Two small distance sensors watch the floor ahead of a robot, so that it stops before stairs. Please design what holds and aims them.

They sit behind an upright plastic wall, 3 mm thick, which has two windows of 26 × 14 mm, centred 65.6 mm to either side of the middle. Each sensor must look through the middle of its window, 27° below level and 20° outward. A few degrees of error would put the beam in the wrong place on the floor, so nothing may need adjusting.

A sensor weighs 8 g. Its plate is 46 × 16 mm and 2 mm thick, with holes for 2.9 × 9.5 mm thread-forming screws 36 mm apart. Two 9 mm barrels, 12 mm apart, stand 3 mm out of its front. The wall's visible side must stay free of screws. Dry indoor air; 120 a year.

Both angles are compound, which would need awkward tooling for 120 pieces, so this is printed in PA12. Two wedges on one 3 mm strap make a single piece. It is glued flat to the wall's back, and the print sets the aim of both sensors.

Each seat's centre lies 14 mm behind the wall. The tilt brings its nearest corner about 11 mm closer, so less than 3 mm of wedge is left there; a seat 3 mm nearer would run into the wall. At the shallow end about 9 mm of plastic lies along the screw, which bites 7.5 mm.

Each seat is 46 × 18 mm. A hollow of 24 × 11 mm passes the two barrels, which span 21 × 9 mm, and leaves the beam free to the window.

The model, in OpenSCAD:

```openscad
/*
Drop mount. Two wedges on a strap, bonded to the back of the wall with the two windows. Each aims a drop sensor down and outward.
Drawn where it sits in the robot, which faces -y: the floor is z = 0, and the robot's middle is x = y = 0
*/

$fn = 96;
eps = 0.01;

BOND = 0.15;  // glue line
FLANGE = 3;
SLOT_Y = 170;  // the wall's visible face, this far ahead of the robot's middle
// their seats, and how far these lie behind the wall
DROP_X = 60;
DROP_Z = 323;
DROP_WEDGE = 14;
// degrees below level, and outward
DROP_DIP = 27;
DROP_TOE = 20;
DROP_MODULE = [26, 16, 11];
DROP_SCREWS = 36;
DROP_WINDOW = [26, 14];
PILOT = 2.3;  // holes for 2.9 thread-forming screws

wall = -(SLOT_Y - FLANGE - BOND);

// Where the two beams pass the wall, halfway through its thickness.
reach = DROP_WEDGE + FLANGE / 2;
x = DROP_X + reach * tan(DROP_TOE);
z = DROP_Z - reach * tan(DROP_DIP) / cos(DROP_TOE);

module front_drop(side) {
    translate([side * DROP_X, FLANGE + DROP_WEDGE - SLOT_Y, DROP_Z])
        rotate([0, 0, side * DROP_TOE])
            rotate([90 + DROP_DIP, 0, 0])
                children();
}

module rectangle_rounded(size, r) {
    offset(r = r)
        square([size[0] - 2 * r, size[1] - 2 * r], center = true);
}

// Holes for thread-forming screws
module pilot_holes(pitch, depth) {
    for (px = [-pitch / 2, pitch / 2])
        translate([px, 0, -eps])
            cylinder(d = PILOT, h = depth + 2 * eps);
}

module wedge() {
    linear_extrude(height = 3 * DROP_WEDGE)
        difference() {
            rectangle_rounded([DROP_SCREWS + 10, DROP_MODULE[1] + 2], 2);
            rectangle_rounded([DROP_WINDOW[0] - 2, DROP_WINDOW[1] - 3], 4);
        }
}

module strap() {
    width = 2 * x - DROP_SCREWS;
    translate([-width / 2, wall - eps, z - DROP_WINDOW[1] / 2])
        cube([width, FLANGE + eps, DROP_WINDOW[1]]);
}

difference() {
    union() {
        strap();
        for (side = [1, -1])
            front_drop(side) wedge();
    }
    for (side = [1, -1])
        front_drop(side) pilot_holes(DROP_SCREWS, 3 * DROP_WEDGE);
    // all that lies ahead of the wall's back
    translate([-150, wall - 60, DROP_Z - 75])
        cube([300, 60, 150]);
}
```
